On a ducted camera quadcopter this deck carries a 310 g battery and action camera, pressed on with up to 20 N and held by 20 x 2 mm straps. Measured from its centre with x aft, it lies on 5 mm M3 pillars at (-86, ±15.5), (83.5, ±15), (-26.5, 0), (35, 0) and two beside each rotor axis (±48, ±62), 43.3 mm out, 120° either side of a heading that runs towards the deck's middle at 60° to x; an 80.3 mm duct passes through at each axis, with a lip of 46 mm radius above the deck. Two camera-mount tabs, 9 x 1.5 mm, come up at (-73, ±10.25), and between them a 14 mm lens, pivoting at x -72.5 and 12.5 mm below the deck, must tilt up 30°; the yearly need is 5,000, outdoors, but this first set only proves programs and fits and will not fly, so it needs a low sheet cost.

A flat deck with many holes suits routing from sheet, and phenolic laminate keeps the trial set cheap; plates for flight are carbon. I take 1.5 mm. With 20 N midway between the centre pillars, the weakest section, beside a 16 mm square central opening, has 23 mm of plate and sees 10 N x 30.75 mm / 8.6 mm³ = 36 MPa.

The duct holes are 80.6 mm, 0.3 mm over the duct. Rings of 47 mm radius support the lips. The weak place is beside the eight pillars round the ducts, where 1.4 mm is left between screw hole and duct hole.

Four strap slots of 26 x 4.5 mm lie partly under the lips. At the tightest point 2.25 mm stays open, enough for a 2 mm strap.

The nose is cut back in an arc of 11 mm radius to x -77.5, which clears the lens up to 35°. The tab slots have 0.1 mm of play and relieved corners, so square tabs seat fully.

The model, in build123d:

```python
"""Top plate."""

from math import cos, radians, sin, sqrt
from build123d import *

ROTOR_X, ROTOR_Y = 48, 62
INNER_STRUT = 240  # heading from the rear right rotor towards the deck's middle
STRUT_STEP = 120
M3_HOLE = 3.2
DUCT_POST_R = 43.3  # a post stands under each lip screw, with 1.4 of plate between its hole and the duct
NOSE_POST, TAIL_POST = (-86, 15.5), (83.5, 15)
FRONT_POST_X, REAR_POST_X = -26.5, 35
TOP_T = 1.5
CAMERA_T = 1.5
RING_R, WAIST_R = 47, 5
RING_BORE_R = 40.3  # 0.3 over the duct's diameter in the top plate
SPINE_HALF, SPINE_ROOT_R = 19, 2.5
EAR_R = SPINE_HALF - NOSE_POST[1]
TAIL_X, TAIL_R = 87.5, 4
TOP_NOSE = (-77.5, 11)  # the arc that clears the lens: its deepest x and its radius
CORNER_R = 1.1  # inside corners for a 2 mm cutter; only the tab slots, with their 1.2 reliefs, need a 1 mm one
TAIL_SLOT = (73.5, 7, 23.5, 3)
SIDE_WINDOW_L, SIDE_WINDOW_SWEEP = 42, 13
FRONT_WINDOW = (-43.5, 21.5, 21.5, 2)
CENTRE_WINDOW = (0, 16, 16, CORNER_R)
REAR_WINDOW = (52.5, 19.5, 19.5, 2)
NOSE_SLOT = (-62, 4, 25, 1.8)
TOP_SIDE_WINDOW = (19.5, ROTOR_Y)  # from y to y, where the rings leave room
PETAL = [(10, 10.5), (13, 5.5), (20.5, 5.5), (31.5, 18.5), (17.5, 18.5)]
TRIANGLE_TIP, TRIANGLE_BASE, TRIANGLE_HALF, TRIANGLE_BOSS_R = 21, 31, 12, 5.5
STRAP_AT, STRAP_L, STRAP_W = (45.5, 16), 26, 4.5
CAMERA_GAP = 19
CAMERA_Y = (CAMERA_GAP + CAMERA_T) / 2
TAB_X = -73
TAB_L = 9
TAB_PLAY, RELIEF_D, RELIEF_OUT = 0.1, 1.2, 0.6
QUADRANTS = [(1, 1), (-1, 1), (1, -1), (-1, -1)]  # rear right, front right, rear left, front left


def polar(radius, angle):
    return radius * cos(radians(angle)), radius * sin(radians(angle))


def four(x, y):
    return [(sx * x, sy * y) for sx, sy in QUADRANTS]


def at_stations(points):
    """Points given about one rotor axis, repeated at all four."""
    return [tuple((station * Pos(*point)).position)[:2] for station in STATIONS for point in points]


ROTORS = four(ROTOR_X, ROTOR_Y)
STATIONS = [Location(Plane(rotor, x_dir=way, z_dir=(0, 0, 1))) for rotor, way in zip(ROTORS, four(*polar(1, INNER_STRUT)))]
LIP_HOLES = [polar(DUCT_POST_R, angle) for angle in (STRUT_STEP, -STRUT_STEP)]
DUCT_POSTS = at_stations(LIP_HOLES)
END_POSTS = [(x, side * y) for x, y in (NOSE_POST, TAIL_POST) for side in (1, -1)]
BODY_POSTS = END_POSTS + [(FRONT_POST_X, 0), (REAR_POST_X, 0)]
POSTS = BODY_POSTS + DUCT_POSTS


def figure_of_eight(ring_r, waist_r):
    """The outline round a front and a rear duct."""
    waist_y = sqrt((ring_r + waist_r) ** 2 - ROTOR_X**2)
    x, y = ROTOR_X * waist_r / (ring_r + waist_r), waist_y * ring_r / (ring_r + waist_r)
    with BuildSketch() as eight:
        with BuildLine():
            for side in (1, -1):
                ThreePointArc((side * x, -side * y), (side * (ROTOR_X + ring_r), 0), (side * x, side * y))
                ThreePointArc((side * x, side * y), (0, side * (waist_y - waist_r)), (-side * x, side * y))
        make_face()
    return eight.sketch


def spine(nose_x, nose_r):
    """The middle of a plate: a square tail, and at the nose an arc whose straight flanks run out into two ears."""
    ear, arc = Vector(NOSE_POST), Vector(nose_x - nose_r, 0)
    span = ear - arc
    flank = sqrt(span.length**2 - (nose_r + EAR_R) ** 2)
    across = (span * (nose_r + EAR_R) + Vector(span.Y, -span.X) * flank) / span.length**2
    with BuildSketch() as middle:
        with BuildLine():
            side = Line((ear.X, SPINE_HALF), (TAIL_X - TAIL_R, SPINE_HALF))
            corner = RadiusArc(side @ 1, (TAIL_X, SPINE_HALF - TAIL_R), TAIL_R)
            Line(corner @ 1, (TAIL_X, 0))
            ThreePointArc(side @ 0, (ear.X - EAR_R, ear.Y), ear - across * EAR_R)
            Line(ear - across * EAR_R, arc + across * nose_r)
            RadiusArc(arc + across * nose_r, (nose_x, 0), nose_r)
            mirror(about=Plane.XZ)
        make_face()
    return middle.sketch


def side_window(base_y, end_y):
    """The opening between spine, front ring and rear ring."""
    with BuildSketch() as window:
        with Locations((0, base_y)):
            RectangleRounded(SIDE_WINDOW_L, ROTOR_Y - base_y, SIDE_WINDOW_SWEEP, align=(Align.CENTER, Align.MIN))
        with Locations((0, ROTOR_Y)):
            add(figure_of_eight(RING_R, WAIST_R), mode=Mode.SUBTRACT)
        Rectangle(2 * SIDE_WINDOW_L, 2 * end_y, mode=Mode.INTERSECT)
        corners = window.vertices().sort_by(Axis.X)
        fillet([corners[0], corners[-1], *corners.filter_by_position(Axis.Y, end_y - 0.01, end_y + 0.01)], CORNER_R)
    return window.sketch


def plate_blank(nose, side_span, windows):
    """The plate's main form: four rings on a spine, side windows, windows on the centre line and slots for the camera-mount tabs."""
    with BuildSketch() as blank:
        add(spine(*nose))
        Rectangle(2 * ROTOR_X, 2 * ROTOR_Y)
        with Locations((0, ROTOR_Y), (0, -ROTOR_Y)):
            add(figure_of_eight(RING_R, WAIST_R))
        root_x = ROTOR_X + sqrt(RING_R**2 - (ROTOR_Y - SPINE_HALF) ** 2)
        fillet([blank.vertices().sort_by_distance(root)[0] for root in four(root_x, SPINE_HALF)], SPINE_ROOT_R)
        with PolarLocations(0, 2):
            add(side_window(*side_span), mode=Mode.SUBTRACT)
        for x, length, width, radius in windows:
            with Locations((x, 0)):
                RectangleRounded(length, width, radius, mode=Mode.SUBTRACT)
        with Locations((TAB_X, CAMERA_Y), (TAB_X, -CAMERA_Y)):
            Rectangle(TAB_L + TAB_PLAY - RELIEF_D, CAMERA_T + TAB_PLAY, mode=Mode.SUBTRACT)
            with GridLocations(TAB_L + TAB_PLAY - RELIEF_D, 0, 2, 1):
                SlotOverall(CAMERA_T + TAB_PLAY + 2 * RELIEF_OUT, RELIEF_D, rotation=90, mode=Mode.SUBTRACT)
    return blank.sketch


def four_openings(corners, radius):
    """A polygon with round corners, mirrored into all four quadrants."""
    with BuildSketch() as openings:
        Polygon(*corners, align=None)
        fillet(openings.vertices(), radius)
        mirror(about=Plane.XZ)
        mirror(about=Plane.YZ)
    return openings.sketch


with BuildSketch() as triangle:
    Polygon((TRIANGLE_TIP, 0), (TRIANGLE_BASE, -TRIANGLE_HALF), (TRIANGLE_BASE, TRIANGLE_HALF), align=None)
    with Locations((REAR_POST_X, 0)):
        Circle(TRIANGLE_BOSS_R, mode=Mode.SUBTRACT)
    fillet(triangle.vertices(), CORNER_R)
with BuildPart() as plate:
    with BuildSketch():
        add(plate_blank(TOP_NOSE, TOP_SIDE_WINDOW, [NOSE_SLOT, FRONT_WINDOW, CENTRE_WINDOW, REAR_WINDOW, TAIL_SLOT]))
        add(four_openings(PETAL, CORNER_R), mode=Mode.SUBTRACT)
        add(triangle.sketch, mode=Mode.SUBTRACT)
        with Locations(*four(*STRAP_AT)):
            RectangleRounded(STRAP_L, STRAP_W, CORNER_R, mode=Mode.SUBTRACT)
    extrude(amount=TOP_T)
    with Locations(*ROTORS):
        Hole(RING_BORE_R)
    with Locations(*POSTS):
        Hole(M3_HOLE / 2)

result = plate.part
```
